- One of two jaws that pinch a sprue; it also carries the detector. Datum: pivot, jaw closed, x outward, y to the tip.
- Pivot: 3 mm dowel in a 6.1 mm slot. Swing 13°. Gripper's centre line at x = -10.
- Piston nose: R40 arc, 7.1 mm tip with a 22° slope, moving from y = -13.5 to -5.6 to close the jaw.
- Opening spring: 4 mm diameter, 19.4 mm long when open, at y = 5, up to 3.5 N.
- Flap: 1.5 mm thick, in the jaw's mid-plane, on pins of 2.5 mm at (-6.8, 13.4) and 2 mm at (-6.4, 34.3). Its 2.4 mm spring pushes off the sensor.
- Sensor: lies on a plane through (1, 16.5) that leans in 8°. Its 3 mm eye, 15.1 mm along, must see the flap.
- Sensor bracket: M2.5 screw at (-2.1, 18.9).
- Grip: 30 N at y = 23.7. Oily air, 3 million cycles a year.
- 3,000 a year.

The piston rubs on this jaw three million times a year, so hardness decides the material: 42CrMo4, hardened, ground and nickel plated. The outline has a cam, teeth and a stepped back, which investment casting gives in one piece.

The tail carries a cam of 12 mm radius. Twelve notches, 2 mm apart and 0.8 mm deep, hold the sprue. The jaw is 6 mm thick and runs in its slot with 0.1 mm of play.

A 1.8 mm slit takes the flap and leaves 2.1 mm of steel on each side. It stops 1 mm under the sensor's seat, so the back stays closed there but for a 2.6 mm hole that guides the flap's spring, and a window before the eye. The window is 5.3 mm long, and the flap's heel comes out through it. The seat is cut into the jaw itself, so the sensing gap doesn't depend on a folded bracket.

The opening spring sits in a 4.6 mm pocket, square to it at half swing, so it bows alike both ways.

The model, in build123d:

```python
"""Sensor jaw."""

from math import cos, radians, sin, sqrt, tan
from types import SimpleNamespace as Sizes
from build123d import *

LEAD_IN = 0.3  # chamfer at holes and ends
PIN_D = 3
PIVOT_D = 3.06  # running fit in the jaw, room for the nickel included
CREST_GAP = 0.05  # from the closed teeth to the centre line
CAP = Sizes(length=4.8, collar=0.5, play=0.04, gap=0.05, mouth=0.5, cone_y=2.45, cone_angle=30, pin_d=1.5, pin_y=1.7, pin_room=0.3)
RETURN = Sizes(play=0.2, base=0.8, seat=0.3)  # the return spring lies in the hollow piston and in a recess of the web
LARGE = Sizes(
    grip=19, payload=0.1,  # newtons at 0.5 MPa on a 4.5 mm sprue in the middle of the teeth, and kilograms
    thick=15, bevel=3, pivot_x=10, pin_length=14,
    bore=11, nose_r=40, return_d=5.2,  # the piston's nose is an arc of that radius
    cap_pin_offset=4.2, cap_pin_length=12,  # upright, in blind holes from the underside
    web=6, slot_r=2.1,  # the web shows as the plain body's tab
    window=15.5, heel_slot=22.5, heel_floor=6.5,  # slot ends behind the pivot, and the floor beside the cylinder
    jaw_thick=6, shoulder=11, neck=-3.7, neck_r=2.5,
    tip=((-3.5, 37.2), 36.4), back=(5.4, -0.5),  # outer corner and inner length of the tip; knuckle of the back
    tail_x=6.1, tail_knee=-12, tail_end=-19.5,
    heel=(3.5, 0.6), cam=Sizes(centre=(7, -8.3), r=12, front=11, rear=36), tail_bevel=2.2,
    teeth=12, tooth_pitch=2, tooth_width=1.6, tooth_depth=0.8, first_tooth=12.6,
    spring=Sizes(wire=0.45, outer=4, coils=18, free=24, fitted=19.4, pocket=4.6, hole=5.2, y=5),
)
SMALL = Sizes(
    grip=5, payload=0.03,
    thick=10, bevel=2.5, pivot_x=7.5, pin_length=10,
    bore=8, nose_r=25, return_d=3.8,
    cap_pin_offset=2.5, cap_pin_length=16,  # across, from side to side
    web=4.6, slot_r=1.6,
    window=12.4, heel_slot=17.5, heel_floor=5,
    jaw_thick=4, shoulder=8.8, neck=-3, neck_r=1.5,
    tip=((-3.2, 29.4), 28.7), back=(4, -1.3),
    tail_x=5.7, tail_knee=-12, tail_end=-14.5,
    heel=(3.4, 1.2), cam=Sizes(centre=(7.7, -4.8), r=12, front=17, rear=38), tail_bevel=1.7,
    teeth=12, tooth_pitch=1.5, tooth_width=1.3, tooth_depth=0.5, first_tooth=10.5,  # shallow serration with sharp crests
    spring=Sizes(wire=0.3, outer=2.4, coils=22, free=19.5, fitted=15, pocket=2.9, hole=3.4, y=4.5),
)
FLANK_ANGLE, STEP_ANGLE = 12, 7  # relief ahead of a tail's cam and behind it
JAW_R = Sizes(tooth=0.5, corner=0.8, heel=1, hollow=1.5, flank=5, back=8)  # corners of the castings
PLAIN = Sizes(frame=LARGE, width=26, length=41, tab=1, corner=3, pivot_y=31.5, third_y=29, swing=13,
              cap_length=1.5, at=(-53.3, 37.4, 10.5), turn=179.4,
              tip_d=7.1, tip_angle=22, coil=Sizes(wire=0.5, outer=LARGE.return_d, coils=18, free=38.5))  # piston and its spring
SHANK = Sizes(frame=LARGE, width=25, length=39, tab=0, corner=1.2, pivot_y=30, third_y=26, swing=10,
              cap_length=14.5, at=(0.8, 33.9, 10.5), turn=178.7,
              tip_d=8, tip_angle=20.5, coil=Sizes(wire=0.5, outer=LARGE.return_d, coils=16, free=34))
THREADED = Sizes(frame=SMALL, width=20.5, length=33, tab=0, corner=1, pivot_y=25, third_y=None, swing=12,
                 cap_length=18, at=(46.1, 21.4, 10), turn=180.6,
                 tip_d=5.6, tip_angle=25, coil=Sizes(wire=0.4, outer=SMALL.return_d, coils=16, free=24))
SEAT_AT, SEAT_ANGLE = (1, 16.5), 8
SENSOR_STEP = (5.2, 6)  # the back steps in here, to clear the cable
SENSOR_TIP = 36.8
WINDOW = Sizes(start=12.7, end=18, floor=-2)  # the flap's heel comes through here
LUG = Sizes(x=1.2, end=21.7)
SLIT = Sizes(width=1.8, floor=-1, saw_r=16, run_out=4.5)  # for the flap
HINGE_AT, HINGE_PIN_D = (-6.8, 13.4), 2.5  # ISO 8752 spring pins
STOP_AT, STOP_PIN_D = (-6.4, 34.3), 2
FLAP = Sizes(thick=1.5, root=11.2, tip=36.7, proud=4,  # proud: degrees by which its edge stands out of the teeth
             heel=(13.2, 17), gap=0.4,  # its heel, and the gap to the sensor's eye, with a sprue in the jaws; it is 1.5 without one
             swing=4.5, play=0.25, slot_play=0.4, ends=(-5.1, 21.4), back=-4.9)
FLAP_SPRING = Sizes(wire=0.25, outer=2.4, coils=5, free=6.5, hole=2.6, y=6.3)
BRACKET_SCREW = Sizes(d=2.5, pitch=0.45, length=6, head_d=5, head=2.1, hole=2.7, at=(-2.7, 2.8))


def turned(point, angle):
    """A point turned about the origin."""
    x, y = point
    return x * cos(radians(angle)) - y * sin(radians(angle)), x * sin(radians(angle)) + y * cos(radians(angle))


def on_seat(x, y):
    """A point of the sensor's seat in the jaw's frame."""
    dx, dy = turned((x, y), SEAT_ANGLE)
    return SEAT_AT[0] + dx, SEAT_AT[1] + dy


def both_faces(places, thick):
    """The two mouths of each through hole."""
    return [Location((x, y, side * thick / 2), (0, 90 - 90 * side, 0)) for x, y in places for side in (1, -1)]


def nose_centre(g):
    """(r, z) of the centre of the piston's nose arc, with z from the tip."""
    r, angle = g.frame.nose_r, radians(g.tip_angle)
    return g.tip_d / 2 - r * cos(angle), -r * sin(angle)


def piston_tip(g, opening):
    """Where the piston's tip stands when the jaws are open by so many degrees: the arcs of nose and cam touch."""
    f, (r, z) = g.frame, nose_centre(g)
    x, y = turned(f.cam.centre, -opening)
    return g.pivot_y + y - sqrt((f.nose_r + f.cam.r) ** 2 - (f.pivot_x + x - r) ** 2) - z


for g in (PLAIN, SHANK, THREADED):
    g.piston_length = round(piston_tip(g, g.swing) - CAP.length, 2)  # the cap is the piston's rear stop
    g.floor = round(piston_tip(g, 0), 2)  # and this its front stop, where the lip seal is still short of the jaw windows
    g.stroke = round(g.floor - CAP.length - g.piston_length, 2)
    g.return_length = g.stroke + g.piston_length - RETURN.base + RETURN.seat
    g.place = Pos(g.at) * Rot(0, 0, g.turn)


def crest(f):
    return CREST_GAP - f.pivot_x


def tooth_places(f):
    return [f.first_tooth + k * f.tooth_pitch for k in range(f.teeth)]


def on_cam(f, angle, out=0.0):
    """The point of a tail's cam, or so far outside it, that faces inward and by that angle to the rear."""
    dx, dy = turned((f.cam.r + out, 0), angle)
    return f.cam.centre[0] - dx, f.cam.centre[1] - dy


def jaw_corners(f, sensor=False):
    """(x, y, radius) anticlockwise from the rear end of the cam round to its front end, without the teeth."""
    (x0, y0), (x1, y1), c = on_cam(f, f.cam.front), on_cam(f, f.cam.rear), JAW_R
    heel = [(x1, y1, 0), (f.heel[1], y1 + (f.heel[1] - x1) * tan(radians(STEP_ANGLE)), c.hollow),
            (f.heel[0], f.tail_end, c.heel), (f.tail_x, f.tail_end, c.heel)]
    throat = [(crest(f), f.shoulder, c.tooth), (f.neck, f.shoulder, f.neck_r),
              (f.neck, y0 + (f.neck - x0) / tan(radians(FLANK_ANGLE)), c.flank), (x0, y0, 0)]
    if not sensor:
        return [*heel, (f.tail_x, f.tail_knee, c.back), (*f.back, c.back), (*f.tip[0], c.corner), (crest(f), f.tip[1], c.tooth), *throat]
    step_y = (SENSOR_STEP[1] - SEAT_AT[1]) / cos(radians(SEAT_ANGLE))
    seat = [(0, step_y, c.heel), (0, WINDOW.start, c.tooth), (WINDOW.floor, WINDOW.start, c.corner), (WINDOW.floor, WINDOW.end, c.corner),
            (LUG.x, WINDOW.end, c.heel), (LUG.x, LUG.end, c.heel)]
    return [*heel, (f.tail_x, f.tail_knee / 2, c.back), (*SENSOR_STEP, c.corner),
            *[(*on_seat(a, b), radius) for a, b, radius in seat], (crest(f), SENSOR_TIP, c.tooth), *throat]


def pocket_plane(g):
    """The floor of the opening spring's pocket. It is square to the spring at half swing, so the spring bows alike each way."""
    f, half = g.frame, g.swing / 2
    x = (f.spring.fitted + f.spring.outer * tan(radians(half))) / 2 - f.pivot_x
    return Plane((*turned((x, f.spring.y), g.swing), 0), z_dir=(*turned((-1, 0), half), 0))


def tail_bevels(f):
    """What is taken off both flanks behind the cam, to clear the round corners of the slot"""
    top, over = f.jaw_thick / 2, 0.6
    with BuildPart() as part:
        with BuildSketch(Plane(Pos(*on_cam(f, f.cam.rear)) * Rot(0, 0, STEP_ANGLE) * Plane.YZ.location)):
            Polygon((-over, top - f.tail_bevel - over), (f.tail_bevel + over, top + over), (-over, top + over))
            mirror(about=Plane.XZ)
        extrude(amount=f.heel[1] - on_cam(f, f.cam.rear)[0] - over, both=True)
    return part.part


def jaw_blank(f, sensor=False, stock=0.0):
    """A jaw's outline with its teeth, as cast; stock lies on both flanks."""
    corners, bevels = jaw_corners(f, sensor), tail_bevels(f)
    with BuildPart() as part:
        with BuildSketch():
            with BuildLine():
                FilletPolyline(*[c[:2] for c in corners], radius=[c[2] for c in corners[1:-1]])
                RadiusArc(corners[0][:2], corners[-1][:2], f.cam.r)
            make_face()
            with Locations(*[(crest(f), y) for y in tooth_places(f)]):
                Polygon((0, -f.tooth_width / 2), (f.tooth_depth, 0), (0, f.tooth_width / 2), (-f.tooth_depth, 0), mode=Mode.SUBTRACT)
        extrude(amount=f.jaw_thick / 2 + stock, both=True)
        add(bevels, mode=Mode.SUBTRACT)
    return part.part


def jaw(g, sensor=False):
    f = g.frame
    with BuildPart() as part:
        add(jaw_blank(f, sensor))
        with Locations(*both_faces([(0, 0)], f.jaw_thick)):
            CounterSinkHole(PIVOT_D / 2, PIN_D / 2 + LEAD_IN, depth=f.jaw_thick / 2, counter_sink_angle=90)
        with BuildSketch(pocket_plane(g)):  # spring pocket
            Circle(f.spring.pocket / 2)
        extrude(amount=f.jaw_thick, mode=Mode.SUBTRACT)
    return part.part


SEAT = Pos(*SEAT_AT) * Rot(0, 0, SEAT_ANGLE)


def detector_holes():
    return [(HINGE_AT, HINGE_PIN_D), (STOP_AT, STOP_PIN_D), (on_seat(*BRACKET_SCREW.at), BRACKET_SCREW.d)]


blank, seat = jaw(PLAIN, sensor=True), Plane(SEAT)
with BuildPart() as part:
    add(blank)
    with BuildSketch(seat):  # slit for the flap, as a slitting saw leaves it
        with Locations((SLIT.floor - SLIT.saw_r, SLIT.run_out + LUG.end)):
            SlotCenterToCenter(2 * LUG.end, 2 * SLIT.saw_r, rotation=90)
    extrude(amount=SLIT.width / 2, both=True, mode=Mode.SUBTRACT)
    with BuildSketch(Plane(SEAT * Plane.YZ.location)):  # guide of the flap spring
        with Locations((FLAP_SPRING.y, 0)):
            Circle(FLAP_SPRING.hole / 2)
    extrude(amount=FLAP.back - 0.5, mode=Mode.SUBTRACT)
    for place, d in detector_holes():
        with Locations(*both_faces([place], LARGE.jaw_thick)):
            CounterSinkHole(d / 2, (d + LEAD_IN) / 2, depth=LARGE.jaw_thick / 2, counter_sink_angle=90)

result = part.part
```
